In a 10 kV load switch each pole has two parallel copper blades that close over a fixed copper tongue, 6 mm thick. A spring on a cross pin squeezes the blades together with up to 100 N. When the switch is open the tongue is gone, and the blades must not close up, or they would hit the tongue's edge on the way back. When it is closed, the spring's whole force has to reach the tongue.

Design the piece that holds them apart. It sits round the pin, whose shank is 10 mm. The pin is 238 mm from the blades' pivot, and the tongue's edge comes to 255 mm when closed. The blades are 30 mm wide. The switch slams at about 3 m/s, so nothing may rattle loose. Six per substation, 1,200 a year.

The length is what matters. At 5.5 mm it is 0.5 mm shorter than the tongue is thick. Open, the blades rest on it and stay almost at their working gap. Closed, the tongue spreads them by that 0.5 mm, the spacer goes slack and takes none of the 100 N. The pin lies 17 mm short of the tongue's edge, so 100 × 238 / 255 = 93 N press on the contact and the other 7 N at the blades' pivot, which no spacer can alter. So the need for the whole force on the tongue is missed by 7 N. To put a full 100 N there, the spring must press with 100 × 255 / 238 = 107 N.

It is a plain ring, 16 mm outside and 10.2 mm inside. That leaves 9 mm to the tongue's edge, and the load on its faces is under 1 N/mm².

Free-cutting brass is drilled and parted off from bar in one clamping, which suits 1,200 a year. It also takes solder, so the ring is fixed to one blade and can't rattle when the switch slams.

The part in CadQuery (millimetres):

```python
"""Blade spacer. It keeps the open blades apart."""

import cadquery as cq

PLAY = 0.5  # how much shorter the spacer is than the tongue is thick
CONTACT_T = 6
EYE_D = 10.2
CONTACT_PIN_HEAD = (16, 3)

d = CONTACT_PIN_HEAD[0]
bore = EYE_D
length = CONTACT_T - PLAY

result = cq.Workplane("XY").circle(d / 2).circle(bore / 2).extrude(length)
```
